Under the suction fan of a wall-climbing toy car, air must pass from a round throat into the impeller with little leaking back under the vanes. Heights are from the wall the car stands on, radii from the fan's axis. The chassis offers a flat seat at height 6, out to radius 9.3, round slots that end at radius 7.8. The vanes' lower edges lie at height 7.03 out to radius 8, then rise in a straight cone to 9.67 at radius 11.75; they turn at 34,000 rpm. The fan's cup comes down on height 9.5 between radii 13.6 and 14.3, with ears 5.2 mm wide round two 3.4 mm posts, 16.2 mm to either side. The chassis walls stand 18.95 mm to either side. The air comes in as cool as the room, but the motor above the impeller runs at about 75 °C and warms the cup. 200,000 rings are needed a year.

The vanes' edge is a cone, so the ring's upper face is the same cone set lower: from height 6.4 at radius 8 to 9.5 at radius 12.4. Measured square to the slope, that leaves 0.5 mm under the vanes, small enough to limit the backflow and still a running gap for moulded pieces.

I mould it in nylon, which stands the warmth, with walls of about 0.7 mm. The inner edge rests on the throat's seat. A flat flange at the top runs out to radius 14.3 and lies under the cup's rim, so the cup holds the ring down and it needs no screws of its own. Two ears on the flange have 3.6 mm holes that drop over the posts, with 0.1 mm of play all round, and keep the ring centred and unable to turn. Full round ends would reach 18.9 mm from the axis, only 0.05 mm inside the walls, and that is too little: the holes let the ring shift by 0.1 mm, and nylon grows by about 0.5% in damp air, which is 0.09 mm at each ear, so the ears could jam between the walls. Their ends are therefore cut off flat at 18.6 mm from the axis, which leaves 0.35 mm to each wall and 0.6 mm of nylon outside each hole. The dish opens upward, so the mould's core forms it without slides.

The model, in FreeCAD:

```python
"""Inlet ring."""

import FreeCAD as App
import Part
from FreeCAD import Vector

WALL = 1
NYLON_WALL = 0.7
BOSS_D = 3.4
THROAT_R = 8
THROAT_Z = 5
FAN_POST_X = 16.2
EAR_D = 5.2
EAR_END = 18.6  # the ears are cut off flat here, clear of the chassis's walls
SHROUD_R = 13.6
RING_Z, RING_TOP, DISH_R, RING_R = THROAT_Z + WALL, 9.5, 12.4, SHROUD_R + NYLON_WALL  # dished inlet ring
RUNNING = 0.1


def lathe(outline):
    """A body turned about z from its half section: radius, z."""
    points = [Vector(r, 0, z) for r, z in outline]
    section = Part.Face(Part.makePolygon(points + points[:1]))
    return section.revolve(Vector(0, 0, 0), Vector(0, 0, 1), 360)


def dish(r):
    """Height of the inlet ring's upper face at the radius r."""
    return RING_Z + 0.4 + (RING_TOP - RING_Z - 0.4) * (r - THROAT_R) / (DISH_R - THROAT_R)


def slot(length, width, z, height):
    """An upright slot along x, length between its end centres."""
    x, r = length / 2, width / 2
    a, b = Vector(-x, -r, z), Vector(x, -r, z)
    c, d = Vector(x, r, z), Vector(-x, r, z)
    outline = Part.Wire([
        Part.LineSegment(a, b).toShape(),
        Part.Arc(b, Vector(x + r, 0, z), c).toShape(),
        Part.LineSegment(c, d).toShape(),
        Part.Arc(d, Vector(-x - r, 0, z), a).toShape(),
    ])
    return Part.Face(outline).extrude(Vector(0, 0, height))


base_z = RING_TOP - NYLON_WALL

ears = slot(2 * FAN_POST_X, EAR_D + 0.2, base_z, NYLON_WALL)
ears = ears.common(Part.makeBox(2 * EAR_END, EAR_D + 1, NYLON_WALL + 2,
                                Vector(-EAR_END, -(EAR_D + 1) / 2, base_z - 1)))

ring = ears.fuse(Part.makeCylinder(RING_R, NYLON_WALL, Vector(0, 0, base_z))).removeSplitter()
ring = ring.cut(Part.makeCylinder(DISH_R, NYLON_WALL + 2, Vector(0, 0, base_z - 1)))
for x in (-FAN_POST_X, FAN_POST_X):
    ring = ring.cut(Part.makeCylinder(BOSS_D / 2 + RUNNING, NYLON_WALL + 2, Vector(x, 0, base_z - 1)))

ring = ring.fuse(lathe([(THROAT_R, RING_Z), (THROAT_R + 0.7, RING_Z), (DISH_R + 0.3, RING_TOP - NYLON_WALL), (DISH_R, RING_TOP), (THROAT_R, dish(THROAT_R))]))

result = ring.removeSplitter()
Part.show(result)
```
